- Closes the tops of two air cylinders and bears the stack that their rods clamp from above.
- Datum: top face z = 0, x from the middle, y = 0 on the line of the rods.
- Barrels: bore 55, outside 60, axes at x ±134.5, upper ends at z −15. Four M5 tie bolts each, at ±24, ±27 from the axis.
- Rods: 12 mm, at x ±147. Each needs a 22 × 11 mm bush housing with circlip, a wiper 5 mm high whose top stands 2 mm above the plate, an 11.5 × 2 mm O-ring in a seat 15.3 × 2.6 mm, and removal from above.
- Air: up to 6.9 bar, piped from the front.
- Load: 1,471 N up at each cylinder; 2,942 N down, spread over x ±64.
- A screen column's foot: M5 bolts at x ±25, y 94.
- A 1.2 mm deck lies on top. Neighbours' M3 screws: above at (±113, 0) and (±28, 68.5), below at (85, ±7).
- 150 a year.

The plate is a beam, lifted at its ends and pressed down in the middle. At x = 36 the moment is 1,471 × 98.5 mm less 9 N·m from the stack, or 136 N·m. A section 72 × 15 mm carries it at 50 MPa, which is modest for 6061-T6. The plate is 329 mm long, so it covers both barrels.

A 54.9 mm spigot, 5 mm high, centres each barrel and holds its O-ring. It also gives the rod bore 20 mm of depth, enough for the lower 3 mm of the wiper, circlip, housing and seal from above with a 2 mm floor below.

Air enters an M5 port in the front edge and goes down a 2.5 mm duct through the spigot. A tongue 70 mm wide reaches back to y 106 and takes the column's bolts, so the thin deck doesn't carry them. It has a 42 × 38 mm window.

The plate is milled from both faces, with the edge holes drilled in a jig, then anodised.

CAD program (build123d, mm):

```python
"""Load plate. Upper cap of both cylinders and anvil under the tray; z = 0 is its top, y = 0 the line of the posts."""

from math import radians, tan
from build123d import *

HEAD_Y = 335
POST_X = 147
BARREL_D = 60
OFFSET = 12.5
BORE_X = POST_X - OFFSET
CAP_W = 72
CAP_R = 4
LOAD_T = 15
SPIGOT_D, SPIGOT_H, SPIGOT_ROOT, SPIGOT_GROOVE = 54.9, 5, 52.7, 2
TIES = [(x, y) for x in (-24, 24) for y in (-27, 27)]
DUCT_Y, DUCT_D, PORT = -24, 2.5, (5.5, 14)  # air duct; thread and depth of an M5 port
HOUSING_D = 22
HOUSING_DEEP = 15.4
CLIP_GROOVE = (23, 3.3, 1.1)  # DIN 472 22: diameter, edge, width
ROD_SEAL = (15.3, 2.6)
ROD_HOLE = 12.5
TONGUE_W, TONGUE_L, TONGUE_R, WINDOW, WINDOW_Y = 70, 106, 8, (42, 38), 61
TRACKER = (8, 16, 92)
TRACKER_GAP = 0.5
TRACKER_X = BORE_X - BARREL_D / 2 - TRACKER_GAP - TRACKER[0]  # back of the position sensor that hangs beside the right barrel
HANGER_SCREW = (11, 7)
TRAY_REAR = 62
GUIDE_X = 113
CATCH = (90, 12, 18)
CATCH_GAP = 0.5
CATCH_SCREW_X = 28
CATCH_Y = TRAY_REAR + CATCH_GAP + CATCH[1] / 2
COLUMN_Y = 442
COLUMN_T = 12
SHOE_T = 14
SHOE_BOLT_X = 25
SHOE_Y = COLUMN_Y - (COLUMN_T + SHOE_T) / 2
THREADS = {"M3": (3, 0.5, 2.5, 3.4), "M4": (4, 0.7, 3.3, 4.5), "M5": (5, 0.8, 4.2, 5.5), "M6": (6, 1, 5, 6.6), "M8x1": (8, 1, 7, 9), "1/4-20": (6.35, 1.27, 5.1, 6.8), "G1/8": (9.728, 0.907, 8.8, 10)}
M3_BLIND = (7, 9)
DOWN = (Align.CENTER, Align.CENTER, Align.MAX)
SIDES = (1, -1)


def facing(point, way, x_way=None):
    """A place at point whose z axis points along way."""
    return Plane(origin=point, z_dir=way, x_dir=x_way or ((0, 1, 0) if abs(way[0]) > 0.9 else (1, 0, 0))).location


def turned(*profile):
    """A solid of revolution about z from (radius, z) corners."""
    with BuildPart() as part:
        with BuildSketch(Plane.XZ):
            Polygon(*profile, align=None)
        revolve(axis=Axis.Z)
    return part.part


def drilled(d, depth):
    """What a twist drill takes out, from z = 0 down."""
    return turned((0, 0), (0, -depth - d / 2 / tan(radians(59))), (d / 2, -depth), (d / 2, 0))


def tapped(size, thread, depth):
    """A blind tapped hole, from z = 0 down."""
    major, _, core, _ = THREADS[size]
    return turned((0, 0), (0, -depth - core / 2 / tan(radians(59))), (core / 2, -depth), (core / 2, -thread), (major / 2, -thread), (major / 2, 0))


SHOE_BOLTS = [(s * SHOE_BOLT_X, SHOE_Y) for s in SIDES]
CATCH_SCREWS = [(s * CATCH_SCREW_X, HEAD_Y + CATCH_Y) for s in SIDES]


def spigot():
    """Centres a barrel and carries its O-ring; it stands on z = 0."""
    r, root, land = SPIGOT_D / 2, SPIGOT_ROOT / 2, (SPIGOT_H - SPIGOT_GROOVE) / 2
    return turned((0, 0), (r, 0), (r, land), (root, land), (root, SPIGOT_H - land), (r, SPIGOT_H - land), (r, SPIGOT_H - 0.5), (r - 0.5, SPIGOT_H), (0, SPIGOT_H))


def load_plate_outline():
    with BuildSketch() as outline:
        Rectangle(2 * BORE_X + BARREL_D, CAP_W)
        Rectangle(TONGUE_W, TONGUE_L, align=(Align.CENTER, Align.MIN))
        fillet([v for v in outline.vertices() if abs(v.X) < TONGUE_W], TONGUE_R)
        fillet([v for v in outline.vertices() if abs(v.X) > BORE_X], CAP_R)
    return outline.sketch


LOAD_TIES = [(s * BORE_X + x, y) for s in SIDES for x, y in TIES]
HANGER_HOLES = [(-HANGER_SCREW[0], s * HANGER_SCREW[1]) for s in SIDES]
HANGER_SCREWS = [facing((TRACKER_X + x, y, -LOAD_T), (0, 0, -1)) for x, y in HANGER_HOLES]
DECK_SCREWS = [(s * GUIDE_X, 0, 0) for s in SIDES] + [(x, y - HEAD_Y, 0) for x, y in CATCH_SCREWS]

with BuildPart() as part:
    extrude(load_plate_outline(), -LOAD_T)
    with BuildSketch():
        with Locations((0, WINDOW_Y)):
            RectangleRounded(*WINDOW, TONGUE_R)
    extrude(amount=-LOAD_T, mode=Mode.SUBTRACT)
    with Locations([facing((s * BORE_X, 0, -LOAD_T), (0, 0, -1)) for s in SIDES]):
        add(spigot())
    with GridLocations(2 * POST_X, 0, 2, 1):
        CounterBoreHole(ROD_SEAL[0] / 2, HOUSING_D / 2, HOUSING_DEEP, HOUSING_DEEP + ROD_SEAL[1])
        Hole(ROD_HOLE / 2)
        with Locations((0, 0, -CLIP_GROOVE[1])):
            Cylinder(CLIP_GROOVE[0] / 2, CLIP_GROOVE[2], align=DOWN, mode=Mode.SUBTRACT)
    with Locations(LOAD_TIES + [(x, y - HEAD_Y) for x, y in SHOE_BOLTS]):
        Hole(THREADS["M5"][0] / 2)
    with Locations(DECK_SCREWS + HANGER_SCREWS):
        add(tapped("M3", *M3_BLIND), mode=Mode.SUBTRACT)
    with Locations([facing((s * BORE_X, DUCT_Y, -LOAD_T - SPIGOT_H), (0, 0, -1)) for s in SIDES]):
        add(drilled(DUCT_D, SPIGOT_H + LOAD_T / 2), mode=Mode.SUBTRACT)
    with Locations([facing((s * BORE_X, -CAP_W / 2, -LOAD_T / 2), (0, -1, 0)) for s in SIDES]):
        add(tapped("M5", *PORT), mode=Mode.SUBTRACT)

result = part.part
```
